In a sealed gas switch for 12 kV, one turning part carries the moving contacts of three phases and insulates them from each other. Datum: its axis, middle phase; y rearward, mm.

- Contacts: six copper blades, 4 thick, each with two arms 24 wide, 120° apart, reaching radius 72. They lie in pairs at y−210/0/210, with 7.92 between the two of a pair, and grip fixed knives that reach in to radius 54.
- Front drive: steel stub Ø24.95, 17 across flats, from y−298.2 to y−274.2. With the switch open its flats lie level; one arm of each blade then points right, seen from the front, and the other stands 120° clockwise from it.
- Rear bearing: bore Ø25.4, from y298.5 to y316.
- Elsewhere keep within radius 90.
- Swings 60° each way in 40 ms, 2000 times; at most 45 N m.
- SF6 at 0.4 bar; tests at 42 kV and 75 kV impulse.
- 630 A; 20 kA for 3 s.
- 1800 a year.

Epoxy cast round all six blades insulates the phases, and one mould sets every blade's angle and place. The V shape of the blades keys them in the resin against turning.

The body is Ø40. Round each pair it swells to Ø52, which leaves 6 mm of resin outside each blade and stays well inside the knives at radius 54. Midway between phases stand Ø100 discs. Each adds about 52 mm to the creepage path along the surface.

The front socket is 25 mm deep and 17.2 mm across flats, so the stub slips in with 0.2 mm of play. The stub's flats press on the resin with up to 2 × 45,000/(12.2 × 9.1 × 24) = 34 MPa, which cast epoxy stands. At the rear a Ø25 journal, 16 mm long, runs in the bearing and carries no torque.

Short-time current is the doubt. A pair of blades has 192 mm², so 20 kA is 104 A/mm², which heats the copper by at least 104² × 3 × 0.0064 ≈ 208 K inside the resin. A test must show whether it survives.

The model, in FreeCAD:

```python
"""Rotor."""

import math
import FreeCAD as App
import Part
from FreeCAD import Vector

PITCH = 210
THROW = 60  # from open to closed, and the other way to earth
POLES = (-PITCH, 0, PITCH)
CONTACT_T = 8
BLADE_R = 72
BLADE_W = 24
BLADE_T = 4
BLADE_GRIP = 0.04
JOURNAL = 25
ROTOR_END = 298
SHAFT_FLATS = 17


def polar(radius, angle, about=Vector(0, 0, 0)):
    """A point in the XZ plane, with the angle from x towards z."""
    return about + Vector(radius * math.cos(math.radians(angle)), 0, radius * math.sin(math.radians(angle)))


def double_d(d, across, length):
    """A round bar with two flats, along y."""
    bar = Part.makeCylinder(d / 2, length, Vector(0, 0, 0), Vector(0, 1, 0))
    return bar.common(Part.makeBox(d + 1, length, across, Vector(-(d + 1) / 2, 0, -across / 2)))


def blade_outline():
    """Two round-ended arms, with a fillet of 6 in the corner between them."""
    r, second = BLADE_W / 2, -2 * THROW
    end_1, end_2 = polar(BLADE_R - r, 0), polar(BLADE_R - r, second)
    corner = polar((r + 6) / math.sin(math.radians(THROW)), -THROW)  # centre of the fillet
    edges = [
        Part.LineSegment(polar(r, 90), polar(r, 90, end_1)),
        Part.Arc(polar(r, 90, end_1), polar(BLADE_R, 0), polar(r, -90, end_1)),
        Part.LineSegment(polar(r, -90, end_1), polar(6, 90, corner)),
        Part.Arc(polar(6, 90, corner), polar(6, 180 - THROW, corner), polar(6, second - 90, corner)),
        Part.LineSegment(polar(6, second - 90, corner), polar(r, second + 90, end_2)),
        Part.Arc(polar(r, second + 90, end_2), polar(BLADE_R, second), polar(r, second - 90, end_2)),
        Part.LineSegment(polar(r, second - 90, end_2), polar(r, second - 90)),
        Part.Arc(polar(r, second - 90), polar(r, 180 - THROW), polar(r, 90)),
    ]
    return Part.Face(Part.Wire([edge.toShape() for edge in edges]))


# corners (radius, y) of the collars on the shaft
collars = []
for y in POLES:
    collars += [(20, y - 24), (26, y - 14), (26, y + 14), (20, y + 24)]
for y in (-PITCH / 2, PITCH / 2):
    collars += [(20, y - 6), (50, y - 2), (50, y + 2), (20, y + 6)]  # phase barriers
collars.sort(key=lambda corner: corner[1])

corners = [(0, -ROTOR_END), (20, -ROTOR_END)] + collars + [
    (20, ROTOR_END),
    (JOURNAL / 2, ROTOR_END),
    (JOURNAL / 2, ROTOR_END + 16),
    (0, ROTOR_END + 16),
    (0, -ROTOR_END),
]
profile = Part.Face(Part.makePolygon([Vector(radius, y, 0) for radius, y in corners]))
rotor = profile.revolve(Vector(0, 0, 0), Vector(0, 1, 0), 360)

blade = blade_outline().extrude(Vector(0, BLADE_T, 0))
inset = CONTACT_T / 2 - BLADE_GRIP
for y in POLES:
    for start in (y - inset - BLADE_T, y + inset):
        rotor = rotor.cut(blade.translated(Vector(0, start, 0)))

socket = double_d(JOURNAL + 0.2, SHAFT_FLATS + 0.2, 25)
rotor = rotor.cut(socket.translated(Vector(0, -ROTOR_END, 0)))

result = rotor
Part.show(result)
```
